In a wafer spin dryer, a steel rod 11 mm across keeps the wafers in their cassette, and a loose PFA sleeve of 12.7 mm, 146 mm long, covers it from its thicker foot up to 7 mm from its knurled front end. A part is needed that keeps the sleeve on, covers the rod's end and lies in a steel saddle 12.8 mm wide, which spans the last 6.35 mm of the rod; at 3,200 rpm the rod presses outward into that saddle with up to 320 N. It works in deionised water and warm nitrogen, at up to 90 °C, beside the wafers, must shed no particles, and has to come off when the sleeve is replaced. We build 450 a year.

PFA withstands hot deionised water and sheds little, so it suits a place beside wafers. At 450 a year the cap is turned from rod; a mould would not pay.

The bore is 10.8 mm, so the cap pushes onto the 11 mm rod with 0.2 mm of interference and the knurl holds it. No screw or glue is needed, and it can be pulled off again. At 90 °C the bore outgrows the steel rod by about 0.08 mm, which leaves 0.12 mm of interference to hold the cap. The outside is turned to 12.5 mm, because the rod stretches it to about 12.69 mm, flush with the sleeve and 0.1 mm clear of the saddle. A cap with a 10.9 mm bore and a 12.7 mm outside would swell to about 12.79 mm, which leaves only 0.01 mm in the saddle, and would keep only 0.02 mm of interference at 90 °C.

It grips over 7 mm, up to the sleeve's end, so the saddle touches only plastic. That leaves the sleeve no room to grow: between 20 and 90 °C it gains about 1.1 mm on the steel rod, and would push the cap along the knurl, which scrapes particles from it. A shorter grip would free only 0.65 mm before the saddle meets the rod, so the sleeve's designer is asked to cut the sleeve from 146 to 144.5 mm, which leaves it 0.4 mm of play at 90 °C. This must be done before the cap is fitted. The 320 N presses hardest in the bore, where the rod's 0.5 mm chamfer leaves 11 x 5.85 mm to bear on: 5 MPa. The wall there is just 0.85 mm, set by rod and saddle, but it is backed by steel on both sides.

A closed end 2 mm thick covers the rod's face, and a 1.2 mm chamfer takes off its sharp edge.

The model, in FreeCAD:

```python
"""Rod cap. Pushed onto the retaining rod, it keeps the sleeve on and lies in the retainer's saddle."""

import FreeCAD as App
import Part
from FreeCAD import Vector

ROD_D = 11
SLEEVE_D = 12.7
ROD_CAP_GRIP = 7
ROD_CAP_END = 2


def turned(profile):
    """Revolves a closed profile of (radius, z) about z."""
    points = [Vector(x, 0, z) for x, z in profile]
    face = Part.Face(Part.makePolygon(points + points[:1]))
    return face.revolve(Vector(0, 0, 0), Vector(0, 0, 1), 360)


radius, bore = SLEEVE_D / 2 - 0.1, ROD_D / 2 - 0.1  # the rod stretches the cap until it is flush with the sleeve
result = turned([(bore, -ROD_CAP_GRIP), (radius, -ROD_CAP_GRIP), (radius, ROD_CAP_END - 1.2), (radius - 1.2, ROD_CAP_END), (0, ROD_CAP_END), (0, 0), (bore, 0)])

Part.show(result)
```
